Two upright rods on a patrol robot's deck carry satellite antennas, and each needs a foot. Datum: the top of the deck washer, z up.

Below it is a 3 mm washer with a 13 mm hole, and then a post of 6061-T6 aluminium, 18 mm across at its end, with an M12 thread, 21 mm deep. The rod is bright 304 stainless tube, 25 mm outside with a 1.5 mm wall, and starts at z 18. A solid head is welded into its top. The antenna sits at z 597 and weighs 0.4 kg.

The worst case is a passer-by pulling sideways with 100 N at the rod's top. Rod and foot should look like one piece, and they stand in the rain for years. The rod must come off for transport. Make 400 a year.

The foot is turned from 304 bar, the tube's own steel, so that the two can be welded and polished as one.

A 21.8 mm spigot, 12 mm long, enters the tube's 22 mm bore and keeps it straight for welding. With the head, a solid foot would seal the tube, and air heated by the last weld would blow out through the seam. So a 3 mm vent hole runs along the foot's axis, from end to end. Once the foot is fitted, the vent ends in the post's closed hole, out of the rain. The collar below has the tube's 25 mm diameter and is 18 mm high.

An M12 stud reaches 18 mm down. It passes the washer and leaves up to 15 mm in the post, more than its own diameter. A 9.6 mm undercut beneath the collar, as long as the washer is thick, gives the threading tool room to run out.

That undercut is the weakest section. The 100 N pull gives 60 Nm at the seat. Tipping over the edge of the post's end, 8.5 mm from the axis, it loads the stud with 7 kN, or 108 MPa over the 65 mm² that the vent hole leaves. The collar is plain and round, so the foot is screwed in by turning the rod. The stud needs anti-seize grease at each fitting, or it will corrode fast in the aluminium post and the rod will not come off.

Bare hands reach some 5 Nm on the smooth tube, which clamps the greased stud with only about 3 kN. The 100 N pull would then rock the foot, and in time work it loose. So it is tightened with a strap wrench round the rod, which also takes it off for transport. 15 Nm gives about 8 kN. In the undercut with its vent hole that is 123 MPa, and with the twist of tightening some 150 MPa, still below the 205 MPa at which 304 yields.

The part in CadQuery (millimetres):

```python
"""Rod foot."""

import cadquery as cq

rod_collar = 18
rod_vent = 3  # hole along the axis, lets hot air out of the tube during welding
rod_foot_profile = [(rod_vent / 2, -18), (5, -18), (6, -17), (6, -3), (4.8, -3), (4.8, 0), (12, 0), (12.5, 0.5), (12.5, rod_collar), (10.9, rod_collar), (10.9, 29), (10, 30), (rod_vent / 2, 30)]

result = (
    cq.Workplane("XZ")
    .polyline(rod_foot_profile)
    .close()
    .revolve(360, (0, 0, 0), (0, 1, 0))
)
```
